Tool holders hang in plastic forks on the edge of a rack. Two M6 cap screws hold each fork down, and their small heads would sink into the plastic. A part is needed between heads and fork.

- Fork: acetal, 10 mm thick and 80 mm wide, with a flat top.
- Screws: 44 mm apart across the fork, 27 mm from its rear edge; heads 10 mm across.
- The fork's spring slots end 19 mm in front of the screw line. Nothing may clamp the fork there or further forward.
- The screws are M6 x 25 and also need thread in the 15 mm rack plate below.
- Wet stone dust.
- 480 a year, eight on each rack.

Under a bare head the screw bears on a ring between 10 and 6.6 mm, only 44 mm². Each kilonewton of preload would press on the acetal with 23 N/mm², and the plastic would creep until the screw was loose.

One steel plate under both heads cures this. At 24 x 70 mm it offers about 1,590 mm², so the mean pressure falls to 1.3 N/mm² per kilonewton on each screw. Two separate washers would cover less and be more to handle.

The screws must still be tightened lightly. The usual 10 N m for M6 gives about 8 kN each and a mean of 10 N/mm², with more near the heads, and the acetal would go on creeping. At 2.5 N m each screw pulls with about 2 kN and the mean is about 2.5 N/mm²; with a friction of 0.2 the fork is still held against some 800 N.

The plate reaches 12 mm forward of the screw line, which keeps it 7 mm behind the spring slots. It is 3 mm thick, so 12 mm of each screw is left for the rack's thread.

I cut it by laser from S235 with its two 6.6 mm holes and 5 mm corners, and powder-coat it against the wet dust.

The model, in build123d:

```python
"""Fork plate. z = 0 is its underside, on the fork; x = 0 is the axis of the held tool holder, and the fork's rear edge lies at x = 95."""

import math
from typing import NamedTuple
from build123d import *

PITCH = {3: 0.5, 4: 0.7, 5: 0.8, 6: 1, 8: 1.25, 10: 1.5, 12: 1.75, 16: 2, 20: 2.5, 24: 3}
CLEARANCE = {3: 3.4, 4: 4.5, 5: 5.5, 6: 6.6, 8: 9, 10: 11, 12: 13.5, 16: 17.5, 20: 22, 24: 25}
COUNTERBORE = {4: 8, 5: 10, 6: 11, 8: 15, 10: 18, 12: 20, 16: 26}
WASHER = {12: (24, 13, 2.5), 16: (30, 17, 3)}  # ISO 7089, of 300 HV: outside, bore, thick
DRILL_POINT = 140


class Holes(NamedTuple):
    """Like holes. thread: its depth, in a hole drilled to depth; sink: the depth of a counterbore sink_d across."""
    places: list
    d: float
    depth: float
    thread: float = 0
    sink: float = 0
    sink_d: float = 0
    blind: bool = False
    reamed: bool = False
    point: float = DRILL_POINT


def tapped(places, size, depth):
    return Holes(places, size, depth + 3 * PITCH[size], depth, blind=True)


class Bolts(NamedTuple):
    """A screwed joint. Its places lie on the outer face of the clamped piece, which is thick there; the heads sink into it."""
    places: list
    size: int
    length: float
    thick: float
    sink: float = 0
    standard: str = "ISO4762"
    washer: bool = False

    @property
    def under(self):
        """How far the heads' faces lie under the places."""
        return self.sink - (WASHER[self.size][2] if self.washer else 0)

    def moved(self, by):
        return self._replace(places=[by * p for p in self.places])

    def heads(self, *frames):
        return [f * p * Pos(0, 0, -self.under) for f in frames for p in self.places]

    def clear(self, skin=0):
        """skin: what stands over the face, round a counterbore."""
        wide = WASHER[self.size][0] + 2 if self.washer else COUNTERBORE[self.size] if self.sink else 0
        return Holes([p * Pos(0, 0, skin) for p in self.places], CLEARANCE[self.size], self.thick + skin, sink=self.sink + skin, sink_d=wide)

    def tapped(self, through=0):
        mouths = [p * Pos(0, 0, -self.thick) for p in self.places]
        if through:
            return Holes(mouths, self.size, through, through)
        return tapped(mouths, self.size, math.ceil(self.length + self.under - self.thick + 2 * PITCH[self.size]))

    def bought(self):
        return {"bought": f"{self.standard} M{self.size}x{self.length}"}


def polar(r, angle):
    return r * math.cos(math.radians(angle)), r * math.sin(math.radians(angle))


def half_section(profile):
    """The face with these corners (radius, height); a third number rounds its corner."""
    corner, edges = [Vector(p[0], 0, p[1]) for p in profile], []
    for k, p in enumerate(profile):
        come, go = (corner[k] - corner[k - 1]).normalized(), (corner[(k + 1) % len(corner)] - corner[k]).normalized()
        back = p[2] * math.tan(math.radians(come.get_angle(go)) / 2) if len(p) > 2 else 0
        edges.append((corner[k] - come * back, come, corner[k] + go * back))
    arcs = [Edge.make_tangent_arc(a, w, b) for a, w, b in edges if a != b]
    return Face(Wire(arcs + [Edge.make_line(edges[k - 1][2], edges[k][0]) for k in range(len(edges))]))


def lathe(profile, place=Location()):
    """The solid of that outline about the z of a place."""
    return Solid.revolve(half_section(profile), 360, Axis.Z).moved(place)


def drill(*sets):
    """Cuts these holes in the piece that is being built."""
    tools = []
    for h in sets:
        core = (h.d - PITCH[h.d] if h.thread and h.blind else h.d) / 2
        mouth = [(h.sink_d / 2, 1), (h.sink_d / 2, -h.sink), (h.d / 2, -h.sink)] if h.sink else [(h.d / 2, 1)]
        step = [(h.d / 2, -h.thread), (core, -h.thread)] if h.thread and h.blind else []
        tip = core / math.tan(math.radians(h.point / 2))
        end = [(core, -h.depth), (0, -h.depth - tip)] if h.blind else [(core, -h.depth - 1), (0, -h.depth - 1)]
        tool = lathe([(0, 1), *mouth, *step, *end])
        tools += [tool.moved(p) for p in h.places]
    if tools:
        add(tools, mode=Mode.SUBTRACT, clean=False)


def belt_outline(*wheels):
    """The face that a string round these circles (x, y, radius), listed anticlockwise, encloses."""
    normals = []
    for (x0, y0, r0), (x1, y1, r1) in zip(wheels, wheels[1:] + wheels[:1]):
        normals.append(math.degrees(math.atan2(y1 - y0, x1 - x0) - math.acos((r0 - r1) / math.hypot(x1 - x0, y1 - y0))))
    edges = []
    for k, (x, y, r) in enumerate(wheels):
        start, end, (nx, ny, nr) = normals[k - 1], normals[k], wheels[(k + 1) % len(wheels)]
        arc = [Vector(x, y) + Vector(*polar(r, a)) for a in (start, start + (end - start) % 360 / 2, end)]
        edges += [Edge.make_three_point_arc(*arc), Edge.make_line(arc[2], Vector(nx, ny) + Vector(*polar(nr, end)))]
    return Face(Wire(edges))


def rounded_box(width, depth, radius, x=0, y=0):
    return [(x + i * (width / 2 - radius), y + j * (depth / 2 - radius), radius) for i, j in ((1, 1), (-1, 1), (-1, -1), (1, -1))]


FORK_THICK = 10
FORK_PLATE, FORK_PLATE_AT = (24, 70, 3), 68  # spreads the screws' load
FORK_SCREWS = Bolts([Pos(FORK_PLATE_AT, y, FORK_THICK + FORK_PLATE[2]) for y in (-22, 22)], 6, 25, FORK_THICK + FORK_PLATE[2])


def plate(outline, thick, *holes):
    """A flat piece on z = 0: its cut outline, then its drilled holes."""
    with BuildPart() as piece:
        extrude(outline, thick, dir=(0, 0, 1))
        drill(*holes)
    return piece.part


def cut_out(outline, *openings):
    """A face less round openings (x, y, diameter)."""
    return Face(outline.outer_wire(), [Wire.make_circle(d / 2, Plane((x, y, 0))) for x, y, d in openings])


def openings(holes):
    return [(p.position.X, p.position.Y, holes.d) for p in holes.places]


FORK_HOLES = FORK_SCREWS.moved(Pos(0, 0, -FORK_PLATE[2]))._replace(thick=FORK_THICK).clear()


def fork_plate_outline():
    return cut_out(belt_outline(*rounded_box(*FORK_PLATE[:2], 5, FORK_PLATE_AT)), *openings(FORK_HOLES))


result = plate(fork_plate_outline(), FORK_PLATE[2])
```
